Mating half of a 16 A outdoor plug. Sizes in mm; z runs from the mouth toward the cable.

- Socket: 42.8 clear inside, 49.5 outside, 37 deep; key 6 wide, 4.1 high, at 270°.
- Pins at radius 10.75: Ø7 at 150°, Ø5 at 60°, 240° and 330°; barrel shoulders at z 47; 150 N together.
- Socket rim stops at z 37 against a 2 mm gasket, Ø47/Ø67.
- Bayonet ring: fitted from behind, two 30° lugs with Ø61.4 between them; pulls forward at z 41.
- Housing: M50x2 internal thread, 6.5 long, face at z 41; O-ring 42x2 against its wall at z 49; 1.2 mm sprung pawl at 180°, to catch within 30° either way.
- Terminal carrier: Ø40, from z 47; barbs 6.8 wide reaching Ø41.8, rear faces at z 51.3, at 90° and 270°.
- Holds live metal: self-extinguishing, green. 50,000 a year.

Thread, flange, shroud and pin guides in one piece call for injection moulding, in flame-retardant PA6.

A flange from z 38.5 to 41 carries the gasket in front and the bayonet ring behind. Two gaps, cut down to Ø60.6, let the lugs pass. The gasket's face lies at z 36.5, so the socket's rim squeezes it by 0.5 mm, and a small bead keeps it on.

Bosses behind the 2.2 mm floor guide each pin over 10 mm and stop its shoulder at z 47. Ribs between them lengthen the creepage path.

Behind the thread a Ø42.6 land stretches the O-ring by 1.4 percent. Its shoulder at z 47.5 leaves 1.5 mm for the 2 mm cord, a quarter squeezed. The windows for the carrier's barbs start at z 49.5, on the dry side of that seal.

Seven saw teeth, 4.5 mm apart, catch the pawl over the 30 degrees each way. The key is a 2 mm web between two cheeks, which avoids a thick lump.

The model, in FreeCAD:

```python
"""Front body."""

import FreeCAD as App
import Part
from FreeCAD import Vector
from math import cos, radians, sin, tan

DRAFT = 0.6
SLOPE = tan(radians(DRAFT))
PLAY = 0.2
WALL = 2.2
SHROUD_R, SHROUD_BORE_R, SHROUD_L = 49.5 / 2, 42.8 / 2, 37
KEY_W, KEY_H = 6, 4.1
KEY_WEB = 2
PIN_CIRCLE_R, PHASE_D, EARTH_D = 21.5 / 2, 5, 7
EARTH_ANGLE = 150
POLE_ANGLES = [EARTH_ANGLE + 90 * k for k in range(4)]
BAND_L, WAIST_R, WAIST_END, ROOT_COLLAR_END = 8, 23.5, 29.5, 33
PANEL_W, PANEL_AT, PANEL_DEPTH = 28.5, 9.5, 0.2
TAG_ANGLE, TAG_ARC, TAG_AT, TAG_H = 112, 20, 22, 0.7  # raised tag before the root collar
GASKET_T = 2
FLANGE_R = 33.9
GASKET_AT = SHROUD_L - 0.5  # squeezed by a quarter when the socket reaches the floor
GASKET_BORE_R, GASKET_BEAD = WAIST_R, 0.6  # bead that keeps the gasket
FLOOR_END, FLANGE_AT = SHROUD_L + WALL, GASKET_AT + GASKET_T
FLANGE_END = FLANGE_AT + 2.5
SPIGOT_R = 25
SPIGOT_L = 6.5
SPIGOT_BORE_R = 20.1
ORING_BORE_R = 23.9
LAND_R, LAND_AT, LAND_L = 21.3, FLANGE_END + SPIGOT_L, 6.5  # the O-ring is stretched onto it
CATCH_AT = 51.5
CATCH_L = 2
GUIDE_L, BOSS_T, PIN_PLAY = 10, 1.5, 0.05  # floor and boss guide each pin
BOSS_END = SHROUD_L + GUIDE_L
BARRIER_L, BARRIER_T, BARRIER_H = 32, 1.5, 3  # creepage ribs between the poles
RING_R = 39.5
LUG_ANGLE = 46
LUG_ARC = 30
LUG_R = 30.7
COLLAR_L = 9.2
PAWL_H = 1.2
TEETH, TOOTH_PITCH, TOOTH_FLAT, TOOTH_LAND = 7, 4.5, 1.6, 0.7  # ratchet in the front body's flange
HOOK_W = 7
HOOK_ANGLE = 90

ORIGIN, X_AXIS, Z_AXIS = Vector(0, 0, 0), Vector(1, 0, 0), Vector(0, 0, 1)


def polar(r, angle):
    return r * cos(radians(angle)), r * sin(radians(angle))


def outline(*corners):
    """A face through (r, z) corners; a third number rounds that corner."""
    points = [Vector(c[0], 0, c[1]) for c in corners]
    arcs, ends = [], []
    for i, corner in enumerate(corners):
        p = points[i]
        if len(corner) == 2:
            arcs.append(None)
            ends.append((p, p))
            continue
        radius = corner[2]
        u = (points[i - 1] - p).normalize()
        v = (points[(i + 1) % len(points)] - p).normalize()
        half = u.getAngle(v) / 2
        start, end = p + u * (radius / tan(half)), p + v * (radius / tan(half))
        middle = p + (u + v).normalize() * (radius / sin(half) - radius)
        arcs.append(Part.Arc(start, middle, end).toShape())
        ends.append((start, end))
    edges = []
    for i, arc in enumerate(arcs):
        if arc:
            edges.append(arc)
        edges.append(Part.LineSegment(ends[i][1], ends[(i + 1) % len(ends)][0]).toShape())
    return Part.Face(Part.Wire(edges))


def sector(*corners, arc):
    """An outline revolved through arc, centred on +x."""
    return outline(*corners).rotated(ORIGIN, Z_AXIS, -arc / 2).revolve(ORIGIN, Z_AXIS, arc)


def lug_gaps():
    """Where the bayonet lugs pass the flange as the ring is put on."""
    half, root_r = LUG_ARC / 2 + 1, LUG_R - 2 * PLAY
    x, y = polar(root_r, LUG_ANGLE - half)
    start, end = Vector(x, y, 0), Vector(*polar(root_r, LUG_ANGLE + half), 0)
    sides = Part.makePolygon([start, Vector(RING_R, y, 0), Vector(*polar(RING_R, LUG_ANGLE + half), 0), end])
    root = Part.Arc(end, Vector(*polar(root_r, LUG_ANGLE), 0), start).toShape()
    gap = Part.Face(Part.Wire(sides.Edges + [root])).extrude(Vector(0, 0, FLANGE_END))
    return [gap, gap.rotated(ORIGIN, Z_AXIS, 180)]


def latch_prism(inner_r, outer_r, *corners):
    """An outline through (y, z) corners, from inner_r out past outer_r on the latch's side."""
    points = [Vector(0, y, z) for y, z in corners]
    prism = Part.Face(Part.makePolygon(points + points[:1])).extrude(Vector(-outer_r, 0, 0))
    return prism.cut(Part.makeCylinder(inner_r, 2 * COLLAR_L, Vector(0, 0, -COLLAR_L)))


def catch_window():
    """A rectangular window through the land, behind the O-ring; it holds and keys the carrier."""
    return Part.makeBox(2 * RING_R, HOOK_W, CATCH_L, Vector(SPIGOT_BORE_R - 1, -HOOK_W / 2, CATCH_AT - CATCH_L))


end, lead, bead_r = LAND_AT + LAND_L, SPIGOT_R - ORING_BORE_R + 0.1, GASKET_BORE_R + GASKET_BEAD
window = catch_window()
panel = sector((WAIST_R - PANEL_DEPTH, PANEL_AT), (SHROUD_R, PANEL_AT), (SHROUD_R, WAIST_END - 0.5),
               (WAIST_R - PANEL_DEPTH, WAIST_END - 0.5), arc=180)
panel = panel.common(Part.makeBox(2 * RING_R, PANEL_W, 2 * SHROUD_L, Vector(-RING_R, -PANEL_W / 2, -SHROUD_L)))

body = outline(
    (0, SHROUD_L), (SHROUD_BORE_R, SHROUD_L, 0.6), (SHROUD_BORE_R + SHROUD_L * SLOPE, 0, 0.4),
    (SHROUD_R, 0, 0.5), (SHROUD_R, BAND_L), (WAIST_R, BAND_L + 1), (WAIST_R, WAIST_END),
    (SHROUD_R, WAIST_END + 0.3, 0.4), (SHROUD_R, ROOT_COLLAR_END, 0.4), (WAIST_R, ROOT_COLLAR_END + 0.3),
    (WAIST_R, GASKET_AT - 1.2), (bead_r, GASKET_AT - 0.5), (bead_r, GASKET_AT), (GASKET_BORE_R, GASKET_AT),
    (GASKET_BORE_R, FLANGE_AT), (FLANGE_R, FLANGE_AT), (FLANGE_R, FLANGE_END), (SPIGOT_R, FLANGE_END),
    (SPIGOT_R, LAND_AT - lead), (SPIGOT_R - lead, LAND_AT), (LAND_R, LAND_AT), (LAND_R - LAND_L * SLOPE, end, 0.4),
    (SPIGOT_BORE_R, end, 0.5), (SPIGOT_BORE_R - (end - FLOOR_END) * SLOPE, FLOOR_END, 0.6), (0, FLOOR_END),
).revolve(ORIGIN, Z_AXIS, 360)
body = body.cut(panel)
tag = sector((WAIST_R - 1, TAG_AT), (WAIST_R + TAG_H, TAG_AT, 0.4), (WAIST_R + TAG_H, WAIST_END + 1),
             (WAIST_R - 1, WAIST_END + 1), arc=TAG_ARC).rotated(ORIGIN, Z_AXIS, TAG_ANGLE)

# two cheeks and a web
key_y = -SHROUD_R - KEY_H + KEY_W / 2
left, right = Vector(-KEY_W / 2, key_y, 0), Vector(KEY_W / 2, key_y, 0)
sides = Part.makePolygon([right, Vector(KEY_W / 2, -WAIST_R, 0), Vector(-KEY_W / 2, -WAIST_R, 0), left])
nose = Part.Arc(left, Vector(0, -SHROUD_R - KEY_H, 0), right).toShape()
key = Part.Face(Part.Wire(sides.Edges + [nose]))
cheek = key.extrude(Vector(0, 0, KEY_WEB))
web = key.extrude(Vector(0, 0, BAND_L)).common(
    Part.makeBox(KEY_WEB, 2 * RING_R, BAND_L, Vector(-KEY_WEB / 2, -RING_R, 0)))
added = [tag, cheek, cheek.translated(Vector(0, 0, BAND_L - KEY_WEB)), web]
removed = lug_gaps()

inset = BARRIER_H * tan(radians(2))
barrier = Part.makeWedge(-BARRIER_L / 2, 0, -BARRIER_T / 2, -BARRIER_T / 2 + inset, -BARRIER_L / 2 + inset,
                         BARRIER_L / 2, BARRIER_H, BARRIER_T / 2, BARRIER_T / 2 - inset, BARRIER_L / 2 - inset)
barrier.rotate(ORIGIN, X_AXIS, 90)
barrier.translate(Vector(0, 0, FLOOR_END))
for angle in POLE_ANGLES[:2]:
    added.append(barrier.rotated(ORIGIN, Z_AXIS, angle + 45))
for angle in POLE_ANGLES:
    r = (EARTH_D if angle == EARTH_ANGLE else PHASE_D) / 2 + PIN_PLAY
    x, y = polar(PIN_CIRCLE_R, angle)
    added.append(Part.makeCone(r + BOSS_T + GUIDE_L * SLOPE, r + BOSS_T, BOSS_END - FLOOR_END,
                               Vector(x, y, FLOOR_END)))
    removed.append(Part.makeCone(r, r + GUIDE_L * SLOPE, GUIDE_L, Vector(x, y, SHROUD_L)))
for angle in (HOOK_ANGLE, HOOK_ANGLE + 180):
    removed.append(window.rotated(ORIGIN, Z_AXIS, angle))

# saw teeth, about 30 degrees each way from the pawl's place at 180 degrees, as moulded threads come tight early or late
depth = PAWL_H + 0.1
for k in range(TEETH):
    wall = (k - TEETH // 2) * TOOTH_PITCH - PLAY
    notch = latch_prism(SPIGOT_R + PLAY, RING_R, (wall, 0), (wall, -depth), (wall + TOOTH_FLAT, -depth),
                        (wall + TOOTH_PITCH - TOOTH_LAND, 0))
    removed.append(notch.translated(Vector(0, 0, FLANGE_END)))

for shape in added:
    body = body.fuse(shape).removeSplitter()
for shape in removed:
    body = body.cut(shape)

result = body.removeSplitter()
Part.show(result)
```
